When a robot joint loses power, a pin drops into this piece and stops the motor shaft. The joint is geared 100 to 1.

- Shaft: 23.97 mm, turning freely inside this piece.
- Clamping: a bronze ring, 28.6 mm outside, on one face and a wave spring, 30 mm outside, on the other. They press with 380 N and leave 2 mm between them. Friction is about 0.15.
- It must hold 1.2 N m, and slip at about 1.5 N m to take the shock.
- Pin: 3 mm thick, moving radially in this piece's mid-plane. Its tip stands 22.5 mm from the axis when pulled back, and 18.5 mm when dropped.
- The joint may sink no more than 1 degree before the pin catches.
- Needed: 120 a year.

The pin may hit it while the joint is still moving, so it needs a hard, tough edge: spring steel, 2 mm thick to fill the gap. The shape is flat, and laser cutting gives it without a tool.

The middle is a disc of 16 mm radius, so ring and spring bear fully on it. Slip torque is 2 x 0.15 x 380 N x 13.5 mm = 1.5 N m.

Four arms, 5 mm wide, reach out to 22 mm. The pulled-back pin clears them by 0.5 mm, and the dropped one overlaps them by 3.5. Even if the pin first lands on an arm's tip, the shaft turns at most 90 degrees before the next arm stops it, or 0.9 at the joint. Three arms would allow nearly 1.2, which is too much.

At 1.5 N m the pin pushes with about 80 N, and an arm's root sees less than 50 MPa. The 24.2 mm bore leaves the star free on the shaft.

CAD program (OpenSCAD, mm):

```openscad
// Large brake star.

$fn = 192;

end_d = 24;
star = [22, 16];
STAR_T = 2;
eps = 0.01;

tip = star[0];
root = star[1];

module rod(d, low, high) {
    translate([0, 0, low])
        cylinder(d = d, h = high - low);
}

module star_profile() {
    intersection() {
        union() {
            circle(root);
            for (a = [45 : 90 : 315])
                rotate(a)
                    translate([0, -2.5])
                        square([tip + 2, 5]);
        }
        circle(tip);
    }
}

difference() {
    linear_extrude(STAR_T)
        star_profile();
    rod(end_d + 0.2, -eps, STAR_T + eps);
}
```
